On top of a floor sweeper's gearbox, one part has to drive a belt to the left brush and also turn a neighbouring PA6 pulley the opposite way at equal speed. It is pressed on a knurled 2 mm steel shaft, whose upper end is the datum. The belt is rubber, 1.2 mm square, and its middle runs 0.7 below the datum. The brush's own pulley is 16.4 mm across at the bottom of its groove and turns at half this part's speed. The neighbour has 23 teeth of module 0.5, with its axis 11.5 mm away and its teeth between 1.8 and 5.0 below the datum. A fixed bearing boss lies 5.5 below, and the housing's ceiling 4.4 above. The speed is 220 rpm. Each belt slips at about 4.5 mN m on this side, and half the total torque passes through the teeth. The yearly need is 200,000.

Equal speed the opposite way means equal gears, so this one also has 23 teeth of module 0.5, over 3.2 mm of height. The tooth load is only 4.5 / 5.75 = 0.8 N. Acetal runs well against the PA6 neighbour and grips a knurl without cracking.

The belt groove sits directly above the teeth and is 7.6 mm across at its bottom. At the belt's middle that makes 8.8 against the brush pulley's 17.6, which halves the speed. Its flanges are 10.0 mm, level with the outside of the belt, and stay inside the tooth roots. The bore is 1.95 and blind, 5 mm deep, so the pulley is pressed down until its 1 mm top meets the shaft's end. That sets the belt's height and leaves 0.5 mm over the boss.

An annular recess 1.8 mm deep in the underside keeps the hub from becoming one thick lump that would sink and pull the teeth out of round. Two side cores form the groove.

The part in CadQuery (millimetres):

```python
"""Take-off pulley. z = 0 is its underside and +z is up; the datum, the shaft's upper end, is at z = 5."""

import math
import cadquery as cq

LEAD = 0.3  # lead-in of the bore
GRIP = 0.05
PIN_D = 2
MODULE, BACKLASH = 0.5, 0.12
TAKE_OFF_TEETH = 23
TAKE_OFF_H = 6
GROOVE_AT = 4.3
BELT_T = 1.2
SMALL_PULLEY_D = 7.6
PULLEY_FLOOR = 1


def polar(r, angle):
    return (r * math.cos(math.radians(angle)), r * math.sin(math.radians(angle)))


def flank(teeth, module):
    """Root, foot, flank and tip of half an involute tooth, as (radius, degrees from its middle)."""
    pitch, pressure = module * teeth / 2, math.radians(20)
    base, tip, root = pitch * math.cos(pressure), pitch + module, pitch - 1.25 * module
    involute = lambda a: math.tan(a) - a
    half = (module * math.pi - BACKLASH) / 2 / (2 * pitch) + involute(pressure)
    spot = lambda r: (r, math.degrees(half - involute(math.acos(min(1, base / r)))))
    foot = root + 0.22 * module
    return [(root, 180 / teeth), spot(foot), spot((foot + tip) / 2), spot(tip)]


def spur(teeth, height):
    root, foot, middle, tip = flank(teeth, MODULE)
    at = lambda spot, side, n: polar(spot[0], n * 360 / teeth + side * spot[1])
    outline = cq.Workplane("XY").moveTo(*at(foot, -1, 0))
    for k in range(teeth):
        outline = (
            outline.threePointArc(at(middle, -1, k), at(tip, -1, k))
            .lineTo(*at(tip, 1, k))
            .threePointArc(at(middle, 1, k), at(foot, 1, k))
            .threePointArc(at(root, 1, k), at(foot, -1, k + 1))
        )
    return outline.close().extrude(height)


def turned(points):
    """Revolves a (radius, height) profile about z."""
    return cq.Workplane("XZ").polyline(points).close().revolve(360, (0, 0), (0, 1))


def bore(d, depth, lead=LEAD):
    """A pin hole with a lead-in at its mouth, z = 0."""
    return turned([(0, 0), (d / 2 + lead, 0), (d / 2, lead), (d / 2, depth), (0, depth)])


def belt_groove(d, z, flange):
    """The profile of a pulley from the lower flange's rim to the upper one's."""
    r, w = d / 2, BELT_T / 2 + 0.05
    return [(r + flange, z - w - 0.15), (r, z - w), (r, z + w), (r + flange, z + w + 0.15)]


def geared_pulley(bore_d, depth):
    flange = 1.2
    rim = SMALL_PULLEY_D / 2 + flange
    pulley = turned([(0, 1), (rim, 1), *belt_groove(SMALL_PULLEY_D, GROOVE_AT, flange), (rim, TAKE_OFF_H), (0, TAKE_OFF_H)])
    return (
        spur(TAKE_OFF_TEETH, GROOVE_AT - 1.1)
        .union(pulley)
        .cut(turned([(2.2, 0), (2.3, 1.8), (3.5, 1.8), (3.6, 0)]))
        .cut(bore(bore_d, depth))
    )


result = geared_pulley(PIN_D - GRIP, TAKE_OFF_H - PULLEY_FLOOR)
```
